Servers 537 wide and 46.5 high slide into a rack at 48 mm pitch; this part carries their left edge, 350 N, and must move to another level without tools. Measure outward from the columns' inner face, back from the front column's face, and up from the server's underside. The front column is 35 deep, of 2 mm sheet, with a latch window 7 to 21 back and from -7 to 11 high. Its rear corner is open for 9 mm, up to 8.45 outward, with a sill at -1.2; a notch above it spans 10 to 15.8 outward and 18 to 26.5 high. The rear column starts at 585. It has a slot at -1.2 through its ramped corner, ending 603.8 back, and two upright slots: at 7.85 outward, 5 to 16.8 high, and at 27.25 outward, 2.5 wide and 4.2 to 16 high. Outward there is room for 30 mm. At least 20 mm must lie under the server. A spring catch is riveted inside at 501 and 513 back, 10.5 high. We need 3,500 a year.

The pitch leaves 1.5 mm for metal and play together, so I use 1.2 mm galvanised sheet, which leaves 0.3 mm. A ledge that thin needs depth elsewhere: the sheet rises 20 mm outside the server's path, turns outward and comes down again as a second leg. The ledge reaches 27.5 mm into the bay.

Such an open section twists, so both ends are held. In front, an L-shaped stub sits on the corner's sill and a strip of the top enters the notch. Behind, 18 mm more of the ledge lies in the ramp's slot, and two tabs with 1.5 mm chamfers enter the upright slots. A toe stands on the latch window's sill for a server drawn forward, and a small hook goes behind the window's edge.

Eight bumps, 2.5 mm high, guide the server's side. The top is cut open near the rear for the catch's release pad. Turret punching makes windows and bumps in one setting; then the edges are brushed and the brake folds it.

The model, in FreeCAD:

```python
"""Left rail."""

import FreeCAD as App
import Part
from FreeCAD import Vector

SHEET = 2
FRONT_Y = 195
FRONT_DEEP = 35
REAR_Y = 780
WINDOW, WINDOW_Y, WINDOW_Z = (14, 18), 7, 2  # Open Rack latch window; its middle is this far over a ledge
RAIL_T = 1.2  # leaves 46.8 for a 1OU server
LEDGE, LEDGE_NOSE, RAIL_WALL, RAIL_HIGH = 27.5, 3, 7.25, 20
BUMP_D, BUMP_H, BUMP_Y, BUMP_Z, BUMP_PITCH = 2, 2.5, 57, 9.5, 70
TAB_Z, TAB_HIGH, TAB_LONG, TAB_LEAD = 5, 11, 5, 1.5
SLOTS_X = (22.75, 27.25)
SEAT = 9
STUB = 6
RAIL_SLIDE = 5.5
TOE_Y, TOE_OUT = 13, 6  # the rail's tip stands on the sill of a latch window
STAY_X = (10, 15)
HEEL_X, HEEL_LONG = (-12, 2.5), 18  # the ledge runs on into a slot in the rear column's ramp, which bears it next to the load
PAWL_T = 0.8
PAWL_RIVETS = [(y, 5.5) for y in (-84, -72)]
PAD_Y = (-23.5, -6)
PAD_W = 12
RAIL_LEGS = (RAIL_WALL + RAIL_T / 2, SLOTS_X[1] + PAWL_T / 2)
PLAY, END_PLAY = 0.3, 0.8  # within one cut piece, and across several bends or pieces


def bent(t, length, *points):
    """Bent sheet. The points run along one face, with the metal on their left."""
    face = [Vector(*p) for p in points]
    left = [Vector(0, 0, 1).cross(b - a).normalize() for a, b in zip(face, face[1:])]
    back = [p + (u + v) * (t / (1 + u.dot(v))) for p, u, v in zip(face, left[:1] + left, left + left[-1:])]
    section = Part.Face(Part.makePolygon([*face, *reversed(back), face[0]]))
    sheet = section.extrude(Vector(0, 0, length))
    for a, b, u, v in zip(face[1:], back[1:], left, left[1:]):
        inside, outside = (b, a) if u.cross(v).z > 0 else (a, b)
        for corner, radius in ((inside, t), (outside, 2 * t)):
            middle = corner + Vector(0, 0, length / 2)
            edge = min(sheet.Edges, key=lambda e: e.CenterOfMass.distanceToPoint(middle))
            sheet = sheet.makeFillet(radius, [edge])
    return sheet


def block(x, y, z):
    """A box between two values on each axis."""
    return Part.makeBox(x[1] - x[0], y[1] - y[0], z[1] - z[0], Vector(x[0], y[0], z[0]))


def across(y):
    """The x-z plane at y; its normal points to the front."""
    return App.Placement(Vector(0, y, 0), App.Rotation(Vector(1, 0, 0), 90))


t, rear = RAIL_T, REAR_Y - FRONT_Y
inner, outer = RAIL_LEGS[0] + t / 2, RAIL_LEGS[1] - t / 2
start, end, tip = FRONT_DEEP + RAIL_SLIDE + 0.5, rear - 0.5, rear + TAB_LONG
nose, edge, stub, behind = TOE_Y + 2 * t, WINDOW_Y + WINDOW[0] - END_PLAY, start - SEAT, SHEET + END_PLAY

rail = bent(
    t, end - start,
    (-LEDGE, -t), (inner, -t), (inner, RAIL_HIGH - t), (outer, RAIL_HIGH - t), (outer, TAB_Z),
)
rail.Placement = across(end)

# it lies in the front column's seat
seat = bent(t, SEAT, (-LEDGE, -t), (inner, -t), (inner, STUB))
seat.Placement = across(start)
rail = rail.fuse(seat)
rail = rail.fuse(block(STAY_X, (stub, start), (RAIL_HIGH - t, RAIL_HIGH)))
rail = rail.fuse(block(HEEL_X, (end, rear + HEEL_LONG), (-t, 0)))

# the ledge runs on, and hooks behind the latch window's edge
outline = [
    (-LEDGE, nose + LEDGE_NOSE), (LEDGE_NOSE - LEDGE, nose), (TOE_OUT, nose), (TOE_OUT, edge + 4), (behind, edge + 4), (behind, edge),
    (-0.5, edge), (-0.5, stub), (-LEDGE, stub), (-LEDGE, nose + LEDGE_NOSE),
]
ledge = Part.Face(Part.makePolygon([Vector(x, y, -t) for x, y in outline])).extrude(Vector(0, 0, t))
rail = rail.fuse(ledge)

# toe
toe = bent(t, TOE_OUT - PLAY, (edge, 0), (TOE_Y, 0), (TOE_Y, WINDOW_Z - WINDOW[1] / 2))
toe.Placement = App.Placement(Vector(PLAY, 0, 0), App.Rotation(Vector(1, 1, 1), 120))
rail = rail.fuse(toe)

# rear tabs
outline = [
    (end, TAB_Z), (tip - TAB_LEAD, TAB_Z), (tip, TAB_Z + TAB_LEAD),
    (tip, TAB_Z + TAB_HIGH - TAB_LEAD), (tip - TAB_LEAD, TAB_Z + TAB_HIGH), (end, TAB_Z + TAB_HIGH),
    (end, TAB_Z),
]
for x in RAIL_LEGS:
    tab = Part.Face(Part.makePolygon([Vector(x - t / 2, y, z) for y, z in outline])).extrude(Vector(t, 0, 0))
    rail = rail.fuse(tab)

# for the catch's pad
rail = rail.cut(
    block((outer - PAD_W - 2, outer + t), (rear + PAD_Y[0] - 1.5, rear + PAD_Y[1] + 1.5), (TAB_Z + TAB_HIGH - 1, RAIL_HIGH))
)

rivets = [
    Part.makeCylinder(2.1 / 2, t, Vector(outer, rear + y, TAB_Z + z), Vector(1, 0, 0))
    for y, z in PAWL_RIVETS
]
rail = rail.cut(rivets)

# Dimples that rise from the sheet's face; BUMP_D is their flat top.
bumps = [
    Part.makeCone(
        BUMP_D / 2 + BUMP_H, BUMP_D / 2, BUMP_H,
        Vector(RAIL_WALL, BUMP_Y + i * BUMP_PITCH, BUMP_Z), Vector(-1, 0, 0),
    )
    for i in range(8)
]
rail = rail.fuse(bumps).cut([bump.translated(Vector(t, 0, 0)) for bump in bumps])

result = rail.removeSplitter().mirror(Vector(0, 0, 0), Vector(1, 0, 0))
Part.show(result)
```
